The sample well is a folded 2 mm steel trough, and this piece closes its rear end. It must hold spilled water or ethanol, keep out light, pass the sample's glow and carry the lid's hinges.

Datum: the trough's outer bottom corner on the right, seen from the front; x to the left, z up, in mm. The trough is 251 wide and 164 high outside, with an outer bend radius of 4.

- The glow leaves at x = 39, z = 72. The cell's axis is 66 in front of this piece's outer face. A lens with 23 of clear aperture stands 76 from the cell. A silica window, 25 across, will be cemented on the outside.
- Two hinge feet lie against the outside, each with two M3 screws: x = 49 and 63, and x = 174 and 188, all at z = 152. The lid weighs about 0.8 kg.

We build 600 wells a year.

It has to be welded tight to the trough, so I use a weldable steel, S235, in the trough's own 2 mm. Equal thickness makes an even seam. The piece is a flat laser-cut plate, and the well is coated matt black after welding, so that the coating covers the seams as well.

The plate takes the trough's full outline, 251 x 164 mm, with the lower corners rounded to 4 mm like its bends. The seam then runs round the outside without a gap to fill.

The lens sees a cone that is 23 x 66 / 76 = 20 mm wide at this plate, so the opening is 20 mm. That leaves the 25 mm window a 2.5 mm land for its cement. The opening's lower edge is 62 mm up, far above any spill.

The hinge screws go into M3 press nuts in four 4.2 mm holes. A 2 mm plate is thick enough for them, and nobody has to hold a nut inside the well.

The part in CadQuery (millimetres):

```python
"""Liner back: the rear end of the sample well.

Drawn in the whole instrument's coordinates: the brief's datum corner lies at X = -28, Z = 76,
and X runs to the right, against the brief's x. The outer face is at Y = -53.
"""

import cadquery as cq

THICK = 2
WALL = 3
PLINTH_LOW = 18
PAN = PLINTH_LOW + WALL
DECK = PAN + THICK
POST_H = 45
BENCH_T, AXIS = 8, 72
BENCH_LOW = DECK + POST_H
BENCH = BENCH_LOW + BENCH_T
BEAM = BENCH + AXIS
CELL_X = -67
LINER_X, LINER_Y, RIM = (-279, -28), (-234, -53), 240
HINGES = (-235, -110)
POST_SCREWS = (19, 33)
POST_SCREW_Z = 228

left, right = LINER_X

result = (
    cq.Workplane("XZ", origin=(0, LINER_Y[1], 0))
    .moveTo(left, BENCH)
    .rect(right - left, RIM - BENCH, centered=False)
    .extrude(THICK)
    .edges("|Y")
    .edges("<Z")
    .fillet(2 * THICK)
    .pushPoints([(CELL_X, BEAM)])
    .circle(20 / 2)
    .cutBlind(THICK)
    .pushPoints([(x + u, POST_SCREW_Z) for x in HINGES for u in POST_SCREWS])
    .circle(4.2 / 2)
    .cutBlind(THICK)
)
```
